Inside the cart's cabinet, posts stand between the steel floor and the thin top cover. Three hold the cover down. Four carry the push grip mounted above it, so that hands don't bend the sheet.

From the floor's upper face the cover's underside is at 231 mm. M6 screws come from below and reach 13 mm into the post; from above they reach 10 to 12 mm. The closest posts stand 34 mm apart.

A 200 N push on the grip works out, per post, at about 125 N along its axis and 50 N sideways at the top. The cabinet is dry inside. With seven to a cart we need 2,100 a year, all alike.

Seven identical posts at 2,100 a year are bar-lathe work: 16 mm round 6061-T6, cut to 231 mm, with an M6 thread 15 mm deep in each end. Both ends are the same, so a post can't go in upside down. The thread takes the 13 mm screw from below with 2 mm to spare.

The diameter comes from the side load. If the cover gave no support, 50 N at 231 mm would put 11.6 N m on the foot. Less the threaded hole, the section modulus is about 394 mm³, so the stress is 29 MPa, an eighth of yield. The axial 125 N is negligible.

Ends are faced square with 0.5 mm chamfers, since they set the cover's height. In a dry cabinet the bare metal needs no coating.

The model, in CadQuery:

```python
"""Cover post. ."""

import cadquery as cq

BASE_Z, BASE_T = 207, 12
FLOOR = BASE_Z + BASE_T
HALF_D = 280
SHEET = 2
LIP_GAP = 0.5
ROOF = [(-HALF_D - SHEET - LIP_GAP, 395), (-135, 445), (-55, 452), (172, 452), (218, 492), (HALF_D + SHEET, 521)]
DECK = ROOF[2][1]
POST_D = 16
PITCH = {3: 0.5, 4: 0.7, 5: 0.8, 6: 1, 8: 1.25, 12: 1.75}


def core(thread, depth):
    """Diameter and depth of the drill that goes before a tap."""
    return thread - PITCH[thread], depth + 3 * PITCH[thread]


POST_L = DECK - SHEET - FLOOR

thread, depth = 6, 15
core_d, core_depth = core(thread, depth)

result = (
    cq.Workplane("XY")
    .circle(POST_D / 2)
    .extrude(POST_L)
    .faces("<Z or >Z")
    .edges()
    .chamfer(0.5)
    .faces("<Z")
    .workplane()
    .cboreHole(core_d, thread, depth, core_depth)
    .faces(">Z")
    .workplane()
    .cboreHole(core_d, thread, depth, core_depth)
)
```
